This part joins a puzzle tip's pull-off cover to its axle. Heights are from the puzzle's middle, along the axle.

- Centre, ABS: thrust ring 4.6 mm across at 23.5; guide bore 8.9 mm at its top face, 35.65, narrowing 0.6° a side downward.
- Axle: 3 mm screw; 4.5 mm spring from 25 to 33, 2.1 N; 6 mm washer at 33; 5.6 mm head, to be reached by screwdriver. Stop on the washer after 1.5 mm of lift.
- Three 4 × 2 mm magnets, 8.8 mm off axis, undersides at 36.75.
- Cover: seats at 37.15, its three inner faces there 7.4 mm off axis, leaning in 19.5°. 5.9 mm recesses over the magnets, to 39.45. Midway between them, 1.5 mm ribs reach in to 4.5 mm off axis, tops at 42.8 rising outward at 15°. Lugs at 45 leave 2.6 mm slots in line with the magnets.

The cover comes off by hand, and takes a 110 N press; the magnets must survive a 90 N pull. 400,000 a year.

Acetal, injection moulded, suits both duties: it slides well on ABS, and its fingers can flex.

The lower end is a cup, tapered like the guide bore, with 0.2 mm of play. Its 1.5 mm floor carries the spring in a 4.8 mm pocket. A step at 31.5 meets the washer after 1.5 mm of lift, and the 6.3 mm bore above lets washer, head and driver through.

A triangular flange, 1.2 mm thick, keys the cover with 0.15 mm of play. Three 3.5 mm wide fingers have barbs that overlap the ribs by 0.6 mm. Their curved section is 1.6 mm deep, so bending strains it about 4% (1.5 × 1.6 × 0.6 / 5.7²). The 15° faces let a firm pull free the cover. A window under each barb lets the mould form it without a slide. Between the fingers, three posts end in 2.4 mm tenons, which fit the cover's slots and stop it tipping.

Acetal glues badly, so collars are heat-staked over the magnets. Each lip is 0.6 mm thick: π × 4.1 × 0.6 × 40 MPa = about 310 N to shear.

The model, in FreeCAD:

```python
"""Tip carrier. A cup that turns in the centre and seats the spring. Flange and posts key the cover, and three fingers hold it on."""

import FreeCAD as App
import Part
from FreeCAD import Vector
from math import asin, cos, degrees, radians, sin, sqrt, tan

SIDE = 102  # edge of the sharp tetrahedron
FACE = SIDE / sqrt(24)  # middle to a face
TIP_CUT = 35.8  # middle to a tip cut
POINT = 58.6  # middle to a blunted point
LEAN = degrees(asin(1 / 3))  # of a face against its corner's axis
TIP_GAP = 0.3
BASE = TIP_CUT + TIP_GAP / 2  # base of a tip
WALL = 1.5
THIN = 1.0  # slots beside the fingers, and the radius of the flange's corners
DRAFT = 0.6
PEG_LEAD = 0.3
GLUE = 0.05
SCREW_L = 30
ENGAGED = 7  # of the screw, in the core at the puzzle's middle; 0.5 more or less sets the tension
LIFT = 1.5  # a centre rises so far against its spring, until the carrier's step meets the washer
RUNNING_D = 3.2  # hole round the screw
WASHER_T = 0.5
SPRING_FITTED = 8
ARM_L = 10.5
CUP_BORE, POCKET_D = 6.3, 4.8  # in the carrier, round washer and spring
CUP_D = 8.5  # the carrier's journal
HEAD_Z = ARM_L - ENGAGED + SCREW_L
WASHER_Z = HEAD_Z - WASHER_T
STEP_Z = WASHER_Z - LIFT
SPRING_Z = WASHER_Z - SPRING_FITTED
CUP_Z = SPRING_Z - WALL
FLANGE_T, KEY_PLAY = 1.2, 0.15  # the carrier's flange, and its play in the cover
TIP_SEAT = BASE + FLANGE_T
FINGER_W, FINGER_TOP = 3.5, 44.4
POST_R, TENON_W, TENON_TOP = 5.4, 2.4, 47  # three posts stand between the fingers, and end in tenons
BARB_R, BARB_LAND, RAMP = 5.1, 0.2, 15  # the ramp's angle is from the flange
CATCH_R = 4.5
CATCH_Z = 42.8
TIP_MAGNET_D = 4
CARRIER_MAGNET_T = 2
TIP_MAGNET_AT = 8.8  # from the axis, toward a ridge
CARRIER_SKIN = 0.8
COLLAR_D, LIP_D, LIP_T = 5.7, 2.4, 0.6  # a collar of the carrier is heat-staked over each of its magnets
LIP_Z = BASE + CARRIER_SKIN + CARRIER_MAGNET_T


def taper(height):
    """What the draft takes off a wall of that height."""
    return height * tan(radians(DRAFT))


def ramp(radius):
    """Height of the face on which barb and catch meet."""
    return CATCH_Z + (radius - CATCH_R) * tan(radians(RAMP))


def thrice(body):
    """The body and its two copies, a third of a turn apart."""
    return body.multiFuse([body.rotated(Vector(0, 0, 0), Vector(0, 0, 1), angle) for angle in (120, 240)])


def bevel(body, size):
    """Chamfer the edges of the top face."""
    top = max(body.Faces, key=lambda face: face.CenterOfMass.z)
    return body.makeChamfer(size, top.Edges)


def cone(radius, z, draft):
    """A long cone that stands on the axis at that height, and widens by `draft`."""
    return Part.makeCone(radius, radius + draft, FACE, Vector(0, 0, z))


def pyramid(face, bottom, top, ridge_r=0):
    """A slice of the pyramid whose three faces lie `face` from the middle."""
    def corners(z):
        radius = 2 * (3 * face - z) * tan(radians(LEAN))
        return [Vector(radius * cos(radians(a)), radius * sin(radians(a)), z) for a in (90, 210, 330)]

    low, high = corners(bottom), corners(top)
    outlines = [low[::-1], high]
    for i in range(3):
        j = (i + 1) % 3
        outlines.append([low[i], low[j], high[j], high[i]])
    faces = [Part.Face(Part.makePolygon(points + points[:1])) for points in outlines]
    body = Part.Solid(Part.Shell(faces))
    if ridge_r:
        ridges = [edge for edge in body.Edges if edge.BoundBox.ZLength > (top - bottom) / 2]
        body = body.makeFillet(ridge_r, ridges)
    return body


def at_magnets(z, diameter, height):
    """Three cylinders on the axes of the magnets."""
    return thrice(Part.makeCylinder(diameter / 2, height, Vector(0, TIP_MAGNET_AT, z)))


def collars():
    """The three bosses round a carrier's magnets, as staked."""
    collar = Part.makeCylinder(COLLAR_D / 2, LIP_Z + LIP_T - BASE, Vector(0, TIP_MAGNET_AT, BASE))
    return thrice(bevel(collar, LIP_T))


def blades(width, height, draft):
    """Three drafted prisms on the carrier's flange, that overlap on the axis and reach out past a barb."""
    overlap = THIN / 2

    def outline(z, inset):
        x = width / 2 - inset
        outer, inner = inset - POST_R, overlap - inset
        return Part.makePolygon([
            Vector(-x, outer, z), Vector(x, outer, z), Vector(x, inner, z), Vector(-x, inner, z),
            Vector(-x, outer, z)])

    inset = abs(height) * tan(radians(draft))
    return thrice(Part.makeLoft([outline(TIP_SEAT, 0), outline(TIP_SEAT + height, inset)], True, True))


stem = CUP_D / 2 + taper(CATCH_Z - TIP_SEAT)
# between the fingers
gaps = Part.makeCylinder(2 * POST_R, FACE, Vector(0, 0, TIP_SEAT)).cut(blades(FINGER_W, FACE, DRAFT))
profile = [
    (0, CUP_Z), (CUP_D / 2 - taper(TIP_SEAT - CUP_Z), CUP_Z), (stem, ramp(stem)), (BARB_R, ramp(BARB_R)),
    (BARB_R, ramp(BARB_R) + BARB_LAND), (stem, FINGER_TOP), (0, FINGER_TOP), (0, CUP_Z)]
cup = Part.Face(Part.makePolygon([Vector(r, 0, z) for r, z in profile]))
cup = cup.revolve(Vector(0, 0, 0), Vector(0, 0, 1), 360).cut(gaps)

tenon = Part.makeBox(TENON_W, POST_R, TENON_TOP - FINGER_TOP, Vector(-TENON_W / 2, POST_R / 2, FINGER_TOP))
carrier = thrice(bevel(tenon, PEG_LEAD))
carrier = carrier.fuse(Part.makeCylinder(2 * POST_R, FINGER_TOP - TIP_SEAT, Vector(0, 0, TIP_SEAT)))
carrier = carrier.common(cone(POST_R, TIP_SEAT, -taper(FACE)))
carrier = carrier.cut(blades(FINGER_W + 2 * THIN, FACE, -DRAFT))
carrier = carrier.common(pyramid(FACE - WALL - KEY_PLAY, BASE, POINT - 2 * WALL))
carrier = carrier.fuse(pyramid(FACE - WALL - KEY_PLAY, BASE, TIP_SEAT, THIN))
carrier = carrier.fuse(collars())
carrier = carrier.cut(blades(FINGER_W, -WALL, -DRAFT))  # a window under each barb
carrier = carrier.fuse(cup)
carrier = carrier.cut(Part.makeCylinder(RUNNING_D / 2, FACE, Vector(0, 0, CUP_Z)))
carrier = carrier.cut(cone(CUP_BORE / 2, STEP_Z, taper(FACE)))
carrier = carrier.cut(cone(POCKET_D / 2, SPRING_Z, taper(FACE)))
carrier = carrier.cut(at_magnets(LIP_Z - CARRIER_MAGNET_T, TIP_MAGNET_D + 2 * GLUE, CARRIER_MAGNET_T))
carrier = carrier.cut(at_magnets(LIP_Z, LIP_D, THIN))

result = carrier.removeSplitter()
Part.show(result)
```
